Housing for a three-stage vacuum ejector inside a gripper bar. Datum: the middle nozzle's axis at the supply cap's face; sizes in mm.
- Three nozzle chains, 19.5 apart.
- Drive nozzles enter from the cap: body 7.94, head 9.6 x 2 with its face at 1.5, O-ring at 10.5, tip at 28.5.
- Cartridges enter from the far end: bodies 9.9, 12.9 and 17.4 with O-rings at 49.5, 81.5 and 132; a 12 mm collar stops at 54. They draw air at 28–32, 63–70 and 115–125.
- Cap: M5 screws at ±30.5, 4.5 up; 4 mm dowels at ±31, 5 down; gasket 54 x 15 x 2, squeezed to 1.5.
- On top: a rubber flap sheet, 115.6 x 62.2 x 1.5, starting at 17.2, under a 4 mm plate with M3 screws at 21, 48, 75, 102 and 129, ±34.3.
- Room: 11.5 below, 17 above including the plate, 107 wide.
- Supply 6 bar; vacuum -70 kPa.
- 300 a year.

Twelve nozzle seats must line up in fours, so I mill one block of 6061-T6, 138 x 80 x 22 mm, instead of joining plates.

Three chambers are cut from the top, at 22–46, 54–78 and 86–127 mm. The 8 mm walls between them and the 11 mm end wall carry the cartridges' O-ring seats. These step up, 10, 13 and 17.5 mm, so each chain is drilled and reamed in line from the outlet end and its cartridge slides in the same way. The 8 mm drive seat is cut from the cap end.

The chambers are 20.5 mm deep and leave a 1.5 mm floor. With 70 kPa across the longest, 41 mm, it sees about 0.07 × 41² / (2 × 1.5²) = 26 MPa.

The flap sheet lies in a 1.15 mm recess, so the plate closes on metal and squeezes the rubber 0.35 mm. A 1.5 mm recess in the end face does the same for the cap's gasket.

CAD program (CadQuery, mm):

```python
"""Ejector block."""

import math
import cadquery as cq

DRILL_POINT = 118
POINT = 0.5 / math.tan(math.radians(DRILL_POINT / 2))  # length of a drill's point for each mm of diameter
M3 = (3, 0.5, 2.5, 8, 10)
M5 = (5, 0.8, 4.2, 13.5, 16)
LEAD_IN = 0.4
GASKET_SEAT = 1.5
DOWEL_SLIP = 4.1
DOWEL_HOLE_DEPTH = 7
CHAINS, CHAIN_PITCH = 3, 19.5
CHAIN_SPAN = CHAIN_PITCH * (CHAINS - 1)
BLOCK_L, BLOCK_W, BLOCK_TOP, BLOCK_BOTTOM = 138, 80, 11.5, -10.5
BLOCK_H = BLOCK_TOP - BLOCK_BOTTOM
STAGES = [(22, 46), (54, 78), (86, 127)]  # the three suction chambers, from and to
STAGE_W, STAGE_DEPTH, STAGE_R = 57, 20.5, 3.2
DRIVE_SEAT, SECOND_SEAT, THIRD_SEAT, DIFFUSER_SEAT = 8, 10, 13, 17.5  # reamed H7
SEAT_OVERRUN = 4  # the outer two run on past their chambers' corners
THIRD_DRILL, DIFFUSER_DRILL, SEAT_LEAD_IN = 12.8, 17, 0.6  # each one's point leaves a cone for the O-ring in the next wall
HEAD_SEAT = 10.2
COLLAR_L = 2
EJECTOR_GASKET_W = 16
EJECTOR_SCREWS = [(side * 30.5, 4.5) for side in (-1, 1)]
EJECTOR_DOWELS = [(side * 31, -5) for side in (-1, 1)]
PLATE_SCREWS = [(21 + 27 * i, side * 34.3) for side in (-1, 1) for i in range(5)]
FLAP_SEAT_FROM, FLAP_SEAT_TO, FLAP_SEAT_W = 17, 133, 62.6  # the flap sheet's recess; the plate bears on the metal round it
FLAP_SEAT_DEPTH = 1.15


def drilled_hole(d, depth, top=None, lead_in=0, point=POINT):
    """A blind hole down -Z that ends in the drill's point; top: (diameter, depth) of its tapped or reamed part."""
    mouth = (top[0] if top else d) / 2
    rim = [(mouth + lead_in, 0), (mouth, -lead_in)] if lead_in else [(mouth, 0)]
    step = [(mouth, -top[1]), (d / 2, -top[1])] if top else []
    corners = [(0, 0), *rim, *step, (d / 2, -depth), (0, -depth - d * point)]
    return cq.Workplane("XZ").polyline(corners).close().revolve(360, (0, 0, 0), (0, 1, 0)).val()


def tapped_hole(thread, point=POINT):
    major, _, core, length, depth = thread
    return drilled_hole(core, depth, (major, length), point=point)


def facing(way, x=0):
    """A plane across the bar at x, drawn in Y and Z, that looks toward +X or -X. Looking toward -X, Y is mirrored."""
    return cq.Workplane(cq.Plane(origin=(x, 0, 0), xDir=(0, way, 0), normal=(way, 0, 0)))


def chains(way, x=0):
    """The chains' centres on a plane across the bar."""
    return facing(way, x).rarray(CHAIN_PITCH, 1, CHAINS, 1)


def pocket(start, end, width, depth):
    """A recess with rounded corners, down from the block's top."""
    return (
        cq.Workplane("XY", origin=(start, 0, BLOCK_TOP - depth))
        .box(end - start, width, depth, centered=(False, True, False))
        .edges("|Z")
        .fillet(STAGE_R)
    )


block = cq.Workplane("XY", origin=(0, 0, BLOCK_BOTTOM)).box(BLOCK_L, BLOCK_W, BLOCK_H, centered=(False, True, False))
for start, end in STAGES:
    block = block.cut(pocket(start, end, STAGE_W, STAGE_DEPTH))
block = block.cut(pocket(FLAP_SEAT_FROM, FLAP_SEAT_TO, FLAP_SEAT_W, FLAP_SEAT_DEPTH))

plate_screw = tapped_hole(M3)
top = cq.Workplane("XY", origin=(0, 0, BLOCK_TOP))
block = block.cut(top.pushPoints(PLATE_SCREWS).eachpoint(lambda loc: plate_screw.moved(loc), True))

block = block.cut(facing(1).slot2D(CHAIN_SPAN + EJECTOR_GASKET_W, EJECTOR_GASKET_W).extrude(GASKET_SEAT))

seats = [(HEAD_SEAT, 0, GASKET_SEAT + COLLAR_L), (DRIVE_SEAT, 0, STAGES[0][0]), (SECOND_SEAT, STAGES[0][1], STAGES[1][0]),
         (THIRD_SEAT, STAGES[1][1] - SEAT_OVERRUN, STAGES[2][0]), (DIFFUSER_SEAT, STAGES[2][1] - SEAT_OVERRUN, BLOCK_L)]
for d, start, end in seats:
    block = block.cut(chains(1, start).circle(d / 2).extrude(end - start))

for d, way, x in ((DRIVE_SEAT, -1, GASKET_SEAT + COLLAR_L), (DIFFUSER_SEAT, 1, BLOCK_L)):
    cone = cq.Solid.makeCone(d / 2 + LEAD_IN, d / 2, LEAD_IN, cq.Vector(0, 0, 0), cq.Vector(0, 0, -1))
    block = block.cut(chains(way, x).eachpoint(lambda loc: cone.moved(loc), True))

for drill, d, (wall, _) in zip((THIRD_DRILL, DIFFUSER_DRILL), (SECOND_SEAT, THIRD_SEAT), STAGES[1:]):
    bore = drilled_hole(drill, BLOCK_L - wall - (drill - d - 2 * SEAT_LEAD_IN) * POINT)
    block = block.cut(chains(1, BLOCK_L).eachpoint(lambda loc: bore.moved(loc), True))

ejector_screw = tapped_hole(M5)
ejector_dowel = drilled_hole(DOWEL_SLIP, DOWEL_HOLE_DEPTH, lead_in=LEAD_IN)
block = block.cut(facing(-1).pushPoints(EJECTOR_SCREWS).eachpoint(lambda loc: ejector_screw.moved(loc), True))
block = block.cut(facing(-1).pushPoints(EJECTOR_DOWELS).eachpoint(lambda loc: ejector_dowel.moved(loc), True))

result = block
```
